Design the body of a prosthetic finger's first segment.

Datum is the knuckle axis; positions are given ahead / up. A housing nose, 12 mm across, ends at 24; the 10 mm gearmotor in it runs on to 42, both 9.25 up. The nose has a hole for a 2 mm dowel at 17, 45 degrees below its axis toward the thumb. Behind and below the nose, the housing is 9.6 mm wide and its chin ends at 7. Two wires leave the motor near its front end and run back to the knuckle, 45 degrees below the motor's axis toward the little finger. The fingertip's tongue, 8.2 mm wide, folds on a 2 mm pin, 14 long, at 47 / 7.5. Round that pin the fingertip's core is hollowed to a radius of 9.2. Its return spring hooks on a 1.5 mm pin at 53 / 10.2. A cord pair runs under the motor and under a 5.8 mm long roller, on a 1.5 mm pin at 37.5 / 2.75.

A silicone skin, 15.3 by 16.8 mm inside, stretches over all. The finger swings down by 90 degrees round a knuckle block that reaches 8 ahead. A toothed wheel 14.5 mm across, 13.5 in its hollowed middle, shows between the block's cheeks, 12.4 mm apart; keep skin off it. The block's floor, 7 below the axis, starts 2 ahead and runs back, with a 3 mm slot for a guard. From 1.2 behind the axis forward the slot is 6.2 mm wide, and the wheel's last teeth lie in it, as far as 0.8 behind the axis.

When a bag of 50 N hangs 20 mm past the fold, the cords pull with 323 N and press the roller with 125 N. Expect sweat. 400 a year.

An organic outside with a stepped bore, grooves and a fork would need a costly mould. Sintered PA12 makes it in one piece with no tool.

The outside is 15.9 by 17.4 mm, so the skin stretches by 0.3 mm a side. The bore is 12.2 mm over the nose, where the sleeve is bonded and dowelled, and 11.2 mm round the motor, which it does not touch. Bag loads therefore go into the housing and past the gearhead.

A fork 8.7 mm wide inside takes the tongue. Its pin sits 2.65 mm deep in each cheek: about 327 N / (2 x 2 x 2.65) = 31 MPa. That is high for nylon and needs a long hold test.

The wires' groove is 2.2 mm wide. It steps up to a shallower depth before the roller's pin, so that the pin's seat stays closed. The cords' slot is 6.3 mm wide and open under the roller for threading. A curved tongue, 2.4 mm wide, shields the wheel's teeth and runs into the block's slot as the finger closes. With the finger straight it ends 31 degrees below the line ahead, and the next 65 degrees of the wheel, 8.3 mm, lie open to skin. A tongue 8 degrees longer would strike the block as the finger closes. The motor's worm never reaches the teeth there: with the finger closed, its thread ends 3.2 mm below the line ahead and 5.75 ahead of the axis, at atan(3.2 / 5.75) = 29 degrees. The wheel's designer is therefore asked to fill the last five tooth gaps with epoxy before the wheel is greased, from the gap 40 degrees below the line ahead to the half gap at the wheel's end. The epoxy must be flush with the tooth tips, which the tongue passes at 0.3 mm. Past the tongue, skin then meets a smooth rim that stands still, and no open teeth. This does not keep skin off the wheel there, as the brief asks; it only takes away the gaps that could catch it. This is for the fingers' wheels only: the thumb swings by 105 degrees and uses the first of these gaps.

The part in build123d (millimetres):

```python
"""Finger sleeve."""

import functools
import math
from bisect import bisect
from itertools import accumulate
from build123d import *

TRAVEL = 90
MIDDLE_FLEX, END_BEND = 39, 20
MIDDLE_X, MIDDLE_Z = 47, 7.5
PHALANX = 25
MODULE = 0.5
TEETH = 25
WORM_PITCH_D = 6
WHEEL_R = MODULE * TEETH / 2
CENTRES = WHEEL_R + WORM_PITCH_D / 2
MOTOR_D = 10
MOTOR_X = 7
MOTOR_L = 35
TUBE_R = 4.8
NOSE_D = 12
NOSE_END = 24
MOTOR_ROOM = MOTOR_D + 1.2
CHIN_X = 7
KEY, KEY_D, KEY_L = Pos(17, 0, CENTRES) * Rot(X=135) * Pos(Z=MOTOR_D / 2), 2, 4
PALM_Z = -7
BLOCK_NOSE_X = 1
SLOT_W = 3
GUARD_R = 7.3
GUARD_T = 0.9
GUARD_END = 211
FORK_X = 39.6
FORK_IN = 4.35
PIN_PLAY = 0.1
PIVOT_D, PIN_D = 2, 1.5
ROLLER_L = 5.8
ROLLER_AT = (37.5, 2.75)
GROOVE_W = 2.2
GROOVE_DEEP = 2.8
GROOVE_SHALLOW = 1.2
GROOVE_STEP = 35
SPRING_ARM = 6.6
SPRING_ANGLE = 66
COVER_WALL = 1.35
COVER_STRETCH = 0.3
COLLAR_X = 2
HINGE_HALF = 12
HINGE_RAMP = 5
FIRST_ROWS = [(COLLAR_X, 8.9, -8.5, 11, 2.7), (20, 9, -8.5, 11, 2.7), (36, 8.7, -8.3, 10.4, 2.6), (46, 9, -8.6, 10.8, 2.6), (55, 7.8, -7.4, 8.2, 2.5)]
END_ROWS = [(-7, 7.2, -7, 7, 2.4), (-3, 7.1, -6.6, 6.6, 2.4), (1, 8, -6.8, 8.4, 2.5), (6, 7.7, -7.6, 6.4, 2.4), (19, 7.5, -8, 6.4, 2.2)]  # from the end bend
THUMB_ROWS = [*FIRST_ROWS[:2], (36, 9.2, -8.3, 10.6, 2.7), (52, 9.8, -9.2, 10.6, 2.7), (68, 9.8, -9.4, 10.4, 2.6)]
TIP_DOME, THUMB_DOME, SPINE_R, SEAM_SLOPE = 7.5, 9, 16, 0.45
MOTOR_AXIS = Pos(0, 0, CENTRES) * Rot(Y=90)
SPRING_FROM = (Pos(MIDDLE_X, 0, MIDDLE_Z) * Rot(Y=SPRING_ANGLE) * Pos(Z=SPRING_ARM)).position
ALONG_Y = Rot(X=-90)
UP = (Align.CENTER, Align.CENTER, Align.MIN)


def section(y0, y1, z0, z1, n, seam=0):
    """A closed outline across X: n is 2 for an ellipse and more for a fuller one; seam is the slope of a crease on each flank."""
    turns = [k * math.pi / 8 for k in range(16)]
    reach = [(abs(math.cos(t)) ** n + abs(math.sin(t)) ** n) ** (-1 / n) / 2 for t in turns]
    points = [Vector(0, (y0 + y1) / 2 + (y1 - y0) * r * math.cos(t), (z0 + z1) / 2 + (z1 - z0) * r * math.sin(t)) for t, r in zip(turns, reach)]
    if seam:
        halves = [(points[:9], points[1].Z - points[0].Z), (points[8:] + points[:1], points[0].Z - points[1].Z)]
        return Wire([Edge.make_spline(half, [Vector(0, -seam, s) * step for s in (1, -1)], parameters=list(range(9)), scale=False) for half, step in halves])
    return Wire([Edge.make_spline(points[1:] + points[:1], periodic=True, parameters=list(range(17)))])


def even(rows, count):
    """Rows at even steps, on curves that pass through the given ones without overshoot."""
    steps = [math.hypot(b[0] - a[0], max(abs(v - u) for u, v in zip(a[1:5], b[1:5]))) for a, b in zip(rows, rows[1:])]
    rates = [[(v - u) / h for u, v in zip(a, b)] for a, b, h in zip(rows, rows[1:], steps)]
    slopes = [rates[0], *([2 * p * q / (p + q) if p * q > 0 else 0 for p, q in zip(a, b)] for a, b in zip(rates, rates[1:])), rates[-1]]
    run, out = [0, *accumulate(steps)], []
    for s in (i * run[-1] / (count - 1) for i in range(count)):
        k = min(bisect(run, s), len(steps)) - 1
        t, h = (s - run[k]) / steps[k], steps[k]
        out.append([(1 + 2 * t) * (1 - t) ** 2 * a + t * (1 - t) ** 2 * h * p + t * t * (3 - 2 * t) * b + t * t * (t - 1) * h * q
                    for a, b, p, q in zip(rows[k], rows[k + 1], slopes[k], slopes[k + 1])])
    return out


def laid(rows, dome, wall, count, tip=None):
    """The rows moved in by wall, with the last one closed by a dome that ends at tip."""
    *rows, (end, y0, y1, z0, z1, n) = [(x, y0 + wall, y1 - wall, z0 + wall, z1 - wall, n) for x, y0, y1, z0, z1, n in rows]
    y, z = tip or ((y0 + y1) / 2, (z0 + z1) / 2)
    for turn in map(math.radians, range(0, 85, 7)):
        f = math.cos(turn)
        rows.append((end - dome + (dome - wall) * math.sin(turn), y + (y0 - y) * f, y + (y1 - y) * f, z + (z0 - z) * f, z + (z1 - z) * f, n))
    return even(rows, count)


def spine(s, bends):
    """The place at s along a digit, which bends toward the palm round each (corner, angle)."""
    place, done = Pos(Z=MIDDLE_Z), 0
    for corner, angle in bends:
        leg = SPINE_R * math.tan(math.radians(angle / 2))
        if s <= corner - leg:
            break
        share = min((s - corner + leg) / (2 * leg), 1)
        place = place * Pos(corner - leg - done, 0, -SPINE_R) * Rot(Y=angle * share) * Pos(Z=SPINE_R)
        done = min(s, corner + leg)
    return place * Pos(X=s - done)


def digit_bends(phalanx):
    return [(MIDDLE_X, MIDDLE_FLEX), (MIDDLE_X + phalanx, END_BEND)] if phalanx else []


def digit_rows(phalanx, wall, count):
    rows = FIRST_ROWS + [(MIDDLE_X + phalanx + s, *rest) for s, *rest in END_ROWS] if phalanx else THUMB_ROWS
    return laid([(s, -half, half, z0, z1, n) for s, half, z0, z1, n in rows], TIP_DOME if phalanx else THUMB_DOME, wall, count)


@functools.cache
def digit_body(phalanx, wall=0, relief=0):
    """A covered finger with that middle phalanx, or the thumb if it has none, less wall all round; round the middle joint the wall is thinner by relief."""
    sections = []
    for s, y0, y1, z0, z1, n in digit_rows(phalanx, wall, 48 if phalanx else 32):
        ramp = min(max((abs(s - MIDDLE_X) - HINGE_HALF) / HINGE_RAMP, 0), 1)
        out = relief * (1 + math.cos(math.pi * ramp)) / 2
        sections.append(spine(s, digit_bends(phalanx)) * section(y0 - out, y1 + out, z0 - out, z1 + out, n, SEAM_SLOPE if relief or not wall else 0))
    return Solid.make_loft(sections)


def panel(x0, x1, y0, y1, r=0):
    """A rectangle given by its edges."""
    with BuildSketch() as sketch:
        with Locations(((x0 + x1) / 2, (y0 + y1) / 2)):
            Rectangle(x1 - x0, y1 - y0)
        if r:
            fillet(sketch.vertices(), r)
    return sketch.sketch


def turned(*profile):
    """A piece revolved about Z from its corners (diameter, z)."""
    with BuildPart() as part:
        with BuildSketch(Plane.XZ):
            Polygon(*[(d / 2, z) for d, z in profile], align=None)
        revolve(axis=Axis.Z)
    return part.part


def polar(r, angle):
    """A point at angle from the second axis toward the first."""
    return r * math.sin(math.radians(angle)), r * math.cos(math.radians(angle))


def motor_sleeve(phalanx, travel, groove):
    """What fills a cover, bored for nose, motor and leads, with the guard that hides the wheel's teeth"""
    with BuildPart() as part:
        add(digit_body(phalanx, COVER_WALL - COVER_STRETCH))
        with Locations(ALONG_Y):
            Cylinder(BLOCK_NOSE_X - PALM_Z + 0.4, 20, mode=Mode.SUBTRACT)
        extrude(panel(0, CHIN_X + 0.3, -TUBE_R - 0.3, TUBE_R + 0.3), CENTRES, mode=Mode.SUBTRACT)
        with BuildSketch(Plane.XZ):
            Circle(GUARD_R + GUARD_T)
            add(panel(6, 10, 0.4, 1.7))
            Circle(GUARD_R, mode=Mode.SUBTRACT)
            Polygon((0, 0), polar(14, GUARD_END - travel), (12, 1.7), (0, 1.7), align=None, mode=Mode.INTERSECT)
        extrude(amount=SLOT_W / 2 - 0.3, both=True)
        end = MOTOR_X + MOTOR_L + 0.3
        add(MOTOR_AXIS * turned((0, 0), (NOSE_D + 0.2, 0), (NOSE_D + 0.2, NOSE_END), (MOTOR_ROOM, NOSE_END), (MOTOR_ROOM, end), (0, end)), mode=Mode.SUBTRACT)
        for depth, length in groove:
            with BuildSketch(Plane.YZ):
                with Locations(Pos(0, CENTRES) * Rot(Z=-45) * Pos(X=MOTOR_D / 2)):
                    SlotOverall(2 * depth, GROOVE_W)
            extrude(amount=length, mode=Mode.SUBTRACT)
        with Locations(KEY):  # the sleeve is bonded on the nose, and a dowel clocks and locks it
            Cylinder((KEY_D + PIN_PLAY) / 2, 2 * KEY_L, align=UP, mode=Mode.SUBTRACT)
    return part.part


with BuildPart() as part:
    add(motor_sleeve(PHALANX, TRAVEL, [(GROOVE_DEEP, GROOVE_STEP), (GROOVE_SHALLOW, FORK_X)]))  # past its guard, the wheel's tooth gaps are to be filled with epoxy
    with BuildSketch(Plane.XZ) as fork:
        with Locations((MIDDLE_X, MIDDLE_Z)):
            Polygon((-50, -15), (-9, -15), (-9, -8.8), (4.5, -3.2), (8.9, 2.6), (5.8, 6.5), (-1, 8.1), (-6, 12), (-50, 12), align=None)
        fillet(fork.vertices().sort_by(Axis.X)[-3:], 2)
    extrude(amount=10, both=True, mode=Mode.INTERSECT)
    extrude(panel(FORK_X, 60, -FORK_IN, FORK_IN), 20, both=True, mode=Mode.SUBTRACT)
    with BuildSketch(Plane.XZ):  # the tendon's way, open under the roller for threading
        Polygon((0, 1.8), (14, 1.8), (26, 1.15), (26, -2), (MIDDLE_X, -2), (MIDDLE_X, 6), (0, 6), align=None)
    extrude(amount=ROLLER_L / 2 + 0.25, both=True, mode=Mode.SUBTRACT)
    with BuildSketch(Plane.XZ):
        with Locations((MIDDLE_X, MIDDLE_Z)):
            Circle((PIVOT_D + PIN_PLAY) / 2)
        with Locations((SPRING_FROM.X, SPRING_FROM.Z), ROLLER_AT):
            Circle((PIN_D + PIN_PLAY) / 2)
    extrude(amount=10, both=True, mode=Mode.SUBTRACT)

result = part.part
```
